- Job: tie the two top rails of a robot's inner frame together, and carry the lifting grips. Each robot has two such bars, so 40 are needed a year.
- Datum: the robot's centreline, at the height of the rails' axes.
- The rails are 19.05 mm square aluminium tubes that run fore and aft. Their axes lie 113 mm each side, which leaves 206.95 mm between their inner faces.
- Two upright stubs of the same tube stand on the bar, centred 51.7 mm each side. Their feet are level with the rails' upper faces.
- Load: when the robot is snatched up, each grip pulls 280 N upward, shared by the two bars. Each bar thus gets 140 N a side, acting 90 mm from the centreline through the stub.
- Dry, inside the covers.

The load is small, so joints and stock decide. I take the rails' own section, 19.05 mm square tube with a 1.6 mm wall in 6061-T6. Its top is then flush with the rails, the stubs stand on a face of their own width, and everything can be TIG welded.

The worst bending is just outside a stub: 140 N × (103.5 − 51.7) mm = 7.3 N m. The tube's section modulus is about 600 mm³, so the stress is 12 MPa. Even softened by welding, 6061 holds several times that.

The bar is sawn square to 206.95 mm, to fit between the rails without notches. It has no holes, since everything on it is welded.

The part in CadQuery (millimetres):

```python
"""Cross bar."""

import cadquery as cq

TUBE = 19.05
TUBE_WALL = 1.6
TUBE_R = 1
FRAME_Y = 113
CROSS_LENGTH = 2 * FRAME_Y - TUBE


def tube(length):
    """Square tube along z, from its middle."""
    bore = TUBE - 2 * TUBE_WALL
    return (
        cq.Workplane("XY")
        .box(TUBE, TUBE, length)
        .edges("|Z")
        .fillet(TUBE_R)
        .cut(cq.Workplane("XY").box(bore, bore, length))
    )


result = tube(CROSS_LENGTH)
```
